Where a cribbage track rounds the end of the board, a dark curved piece fills each quarter of the bend and carries five peg holes of 2.55 mm. About the bend's centre, its window in the 0.6 mm face lies between radii of 28.1 and 34.9 mm and stops 2 mm short of both axes; peg heads are 4.6 mm across, and the holes are drilled through piece and core together after gluing. Two go on each board, 2,000 a year, for indoor use.

A quarter ring with little wood beside its end holes is best cut by laser, from 0.6 mm mahogany veneer that finishes flush with the face. The outline is the window drawn in by 0.1 mm all round, for glue.

The five holes sit on the middle radius, 31.5 mm, spread evenly 18.4 degrees apart. That puts them about 10 mm from centre to centre, so the 4.6 mm heads have ample room.

The end holes decide how far the row can spread. Their centres are 4.5 mm from the axes and the piece ends 2.1 mm from them, so 4.5 - 2.1 - 1.3 = 1.1 mm of wood is left to take the drill.

CAD program (FreeCAD, mm):

```python
"""Wide inlay."""

from math import asin, cos, degrees, radians, sin

import FreeCAD as App
import Part
from FreeCAD import Vector

WIDTH = 101.6
VENEER_T = 0.6
GLUE_GAP = 0.1  # a side
HOLE_D = 2.55
GROUP = 5
ROW_PITCH = 31.5
LANE_W = 6.8
BEND_MARGIN = 4.5
BRIDGE = 4  # maple between two inlays

corner = BRIDGE / 2 + GLUE_GAP
margin = degrees(asin(BEND_MARGIN / ROW_PITCH))

# The opening in the face, less the glue gap
outer = Part.makeCylinder(ROW_PITCH + LANE_W / 2 - GLUE_GAP, VENEER_T)
inner = Part.makeCylinder(ROW_PITCH - LANE_W / 2 + GLUE_GAP, VENEER_T)
veneer = outer.cut(inner).common(
    Part.makeBox(WIDTH, WIDTH, VENEER_T, Vector(corner, corner, 0))
)

# Evenly round the bend
step = (90 - 2 * margin) / (GROUP - 1)
holes = []
for i in range(GROUP):
    angle = radians(margin + i * step)
    center = Vector(ROW_PITCH * cos(angle), ROW_PITCH * sin(angle), 0)
    holes.append(Part.makeCylinder(HOLE_D / 2, VENEER_T, center))

result = veneer.cut(holes)
Part.show(result)
```
